Cables run up a cast duct on the side of a robot's elbow. Its outer side is open, so that they can be laid in and clamped, and it has to be closed afterwards.

Requirements, in mm from the elbow's axis:

- The duct's rim is drawn taut round two circles: radius 78 at (0, 0) and radius 50 at (-110, 178).
- The opening inside it is drawn round the same centres with radii 58 and 31.
- M6 threads at (68, 0), (34, -58.9), (-34, -58.9), (-75, 2), (-110, 74), (-148, 162), (-126, 215), (-78, 203), (-16, 130) and (32, 70).
- A foam seal, 1 mm thick when closed, lies between.
- Coolant spray, IP67, no load except the seal's.
- The duct moves past machine doors, so the cover's edge must not stand out beyond the rim.
- Quantity: 200 a year.

This is a flat lid of 3 mm aluminium 5052-H32. The foam needs little force and the screws are no more than 96 mm apart, so the sheet needs no folded edge or rib. Aluminium also keeps mass off the moving elbow.

Its outline is the rim's own: two arcs joined by straight tangents. It covers the whole seal and leaves no lip for a door to catch.

Ten plain 6.6 mm holes take M6 screws, with room for the scatter of the casting's threads. Countersinks would leave too little metal in 3 mm sheet.

Laser cutting makes the outline and holes in one set-up without tooling, and the lid is then painted.

CAD program (CadQuery, mm):

```python
"""Duct lid."""

import math
import cadquery as cq


def polar(r, angle):
    return r * math.cos(math.radians(angle)), r * math.sin(math.radians(angle))


CLEARANCE = {3: 3.4, 4: 4.5, 5: 5.5, 6: 6.6, 8: 9, 10: 11, 12: 13.5, 16: 17.5, 20: 22}  # ISO 273, medium

outline = [(0, 0, 78), (-110, 178, 50)]
spots = [polar(68, a) for a in (0, -60, -120)] + [(-75, 2), (-110, 74), (-148, 162), (-126, 215), (-78, 203), (-16, 130), (32, 70)]
d = 6
thickness = 3


def belt(a, b):
    """A wire drawn taut, anticlockwise, round two circles (u, v, radius)."""
    heading = math.atan2(b[1] - a[1], b[0] - a[0])
    lean = math.acos((a[2] - b[2]) / math.dist(a[:2], b[:2]))

    def on(circle, angle):
        u, v, r = circle
        return u + r * math.cos(angle), v + r * math.sin(angle)

    return (
        cq.Workplane("XY")
        .moveTo(*on(a, heading + lean))
        .threePointArc(on(a, heading + math.pi), on(a, heading - lean))
        .lineTo(*on(b, heading - lean))
        .threePointArc(on(b, heading), on(b, heading + lean))
        .close()
    )


result = (
    belt(*outline)
    .extrude(thickness)
    .faces(">Z")
    .workplane(origin=(0, 0, 0))
    .pushPoints(spots)
    .hole(CLEARANCE[d])
)
```
